On each flank of a small pipe crawler a belt drive is closed in by one removable plate, which also carries the outer bearings of two wheel axles.

- Hull recess: 235 mm long and 3.42 mm deep, with its top edge 23 mm above the axle line and 4 mm corners. It is open at the belly, 20 mm below that line.
- The outer face must end flush with the hull.
- Two round bearing carriers, 19.97 mm in diameter, are bonded in 186.8 mm apart on the axle line. Each has an O-ring round it that enters from the inside.
- Hull threads, from the middle of the axle line: M3 at 0, ±50 and ±100 mm, in rows 18.5 mm above and 16.5 mm below; also at ±113.5 mm on the line.
- An O-ring in the hull seals against the inner face.
- The tyres need weight for grip: up to 0.3 kg each is welcome.
- Sewage and grit; 600 a year.

Weight is wanted here and sewage attacks the face, so 304 stainless sheet suits both. At 3.42 mm it fills the recess and weighs about 0.25 kg; aluminium would give a third of that.

The outline is laser-cut with 0.3 mm clearance to the recess, and 3.7 mm upper corners follow its radius. A laser edge is not good enough for a bonded, sealed carrier. Both 20 mm seats are therefore bored in one set-up, which also holds their 186.8 mm spacing. A 0.3 mm chamfer on the inside leads the carrier's O-ring in without cutting it.

The twelve screw holes are 3.4 mm with 6 mm countersinks. These are 1.3 mm deep, leave 2.1 mm of plate under the heads, and keep the outside smooth.

CAD program (CadQuery, mm):

```python
"""Side cover."""

import cadquery as cq

CLEAR = {2.5: 2.9, 3: 3.4, 4: 4.5, 5: 5.5}  # clearance holes
SINK_D = 6  # countersink for ISO 7046 M3
LEAD = 0.3  # lead-in chamfers and broken edges
BELLY_Z = 10
AXLE_Z, WHEELBASE = 30, 186.8  # leaves the stock belt enough slack to go on
RECESS_L, RECESS_Z, RECESS_R, COVER_GAP = 235, 53, 4, 0.3
COVER_T = 3.42
COVER_SCREW_PITCH, COVER_SCREW_COLUMNS, COVER_SCREW_ROWS, COVER_END_SCREW_Y = 50, 5, (13.5, 48.5), 113.5
COVER_SCREWS = [((k - (COVER_SCREW_COLUMNS - 1) / 2) * COVER_SCREW_PITCH, z - AXLE_Z) for z in COVER_SCREW_ROWS for k in range(COVER_SCREW_COLUMNS)]
COVER_SCREWS += [(s * COVER_END_SCREW_Y, 0) for s in (-1, 1)]  # from the middle of the axle line
CARRIER_D = 20

cover = (
    cq.Workplane("XY", origin=(0, BELLY_Z - AXLE_Z, 0))
    .box(RECESS_L - 2 * COVER_GAP, RECESS_Z - COVER_GAP - BELLY_Z, COVER_T, centered=(True, False, False))
    .edges("|Z and >Y")
    .fillet(RECESS_R - COVER_GAP)
)
cover = (
    cover.faces(">Z")
    .workplane(origin=(0, 0, 0))
    .rarray(WHEELBASE, 1, 2, 1)
    .hole(CARRIER_D)
    .pushPoints(COVER_SCREWS)
    .cskHole(CLEAR[3], SINK_D, 90)
)
# lead-in for the carrier's O-ring
cover = cover.faces("<Z").edges(cq.selectors.RadiusNthSelector(-1)).chamfer(LEAD)

result = cover
```
